- Carries a complete blower on four rubber mounts in an air shower's cabinet. For service the blower slides off its mounts toward the chamber, along -x.
- Datum: below the shaft, at the motor's flange face. x points away from the chamber, y toward the motor.
- On top stand the housing's two steel cheeks, each 3 mm thick and reaching from x -140 to 162. They lie at y -3 to 0 and y -90 to -87, and are welded on.
- Underneath are the mounts, 20 mm across, at x -80 and 145, y ±130. Each takes an M6 screw from above.
- Load: 132 N of weight and 85 N from an outlet gasket, about 54 N a mount. The mounts sink by 2 mm.
- Room: x -152 to 174.
- Make 600 a year.

The weak direction is along the shaft. The motor-side mounts stand 130 mm from the nearest cheek, and two of them push up with 108 N. A flat 2 mm plate would bend there by 108 x 130³ / (3 x 210,000 x 208) = 1.8 mm, almost as much as the rubber gives, and the blower would tilt.

So the two edges that run along the shaft are folded up by 25 mm. That raises the second moment of area from 208 to about 16,800 mm⁴, and the section as a whole then bends by only some 0.02 mm. But the mounts push on the flat between the flanges. Those at x -80 stand 64 mm from the nearest flange, and there the flat itself gives by about 0.1 x 54 x 130² / 154,000 = 0.6 mm; 154,000 N mm is the sheet's plate stiffness, and 0.1 the factor for a plate held at cheek and flange. At x 145, close to the other flange, it gives about 0.2 mm. So the bending drops to a third of the flat plate's at most, and the blower tilts by some 0.1°. The flanges point up because the underside has to slide over the mounts.

The plate is 312 mm wide, 5 mm more than the cheeks at each side, so that they stand on the flat and not in the bends. It is 290 mm long, 15 mm beyond the mounts' centres. Four 6.6 mm holes take the screws.

It is DC01, laser cut and folded, welded to the cheeks and then zinc plated.

The model, in OpenSCAD:

```openscad
// Blower base. Lies level; its y runs toward the motor.

$fn = 96;

THICK_SHEET = 2;  // the base's sheet
PLATE = 3;  // the cheeks' thickness; here only the holes' reach
CLEAR_6 = 6.6;  // M6 screw holes
CHANNEL_FLANGE = 25;
SCROLL = [157, 146, 135, 124];  // axis to the wrap: outlet side, bottom, far side, top
SCROLL_MARGIN = 5;
MOUNTS = [for (x = [-80, 145], z = [-130, 130]) [x, z]];
BASE_MARGIN = 15;
eps = 0.01;

// Upright section from xa to xb and za to zb, its two lower corners rounded.
module trough(xa, xb, za, zb, r) {
    hull() {
        for (x = [xa + r, xb - r])
            translate([x, za + r]) circle(r);
        translate([xa, za + r]) square([xb - xa, zb - za - r]);
    }
}

// Round holes, reaching depth to both sides of the XY plane.
module holes(points, d, depth = PLATE) {
    for (p = points)
        translate(p) cylinder(d = d, h = 2 * depth, center = true);
}

// A flat with flanges of height h folded up from its two x ends; inside bend radius is one thickness.
module pan(x0, x1, y0, y1, h, t) {
    translate([0, y1, 0])
        rotate([90, 0, 0])
            linear_extrude(y1 - y0)
                difference() {
                    trough(x0, x1, 0, h, 2 * t);
                    trough(x0 + t, x1 - t, t, h + eps, t);
                }
}

feet = [for (m = MOUNTS) [m[0], -m[1]]];
x0 = -SCROLL[2] - 2 * SCROLL_MARGIN;
x1 = SCROLL[0] + 2 * SCROLL_MARGIN;
y0 = feet[1][1] - BASE_MARGIN;
y1 = feet[0][1] + BASE_MARGIN;

difference() {
    pan(x0, x1, y0, y1, CHANNEL_FLANGE, THICK_SHEET);
    holes(feet, CLEAR_6);
}
```
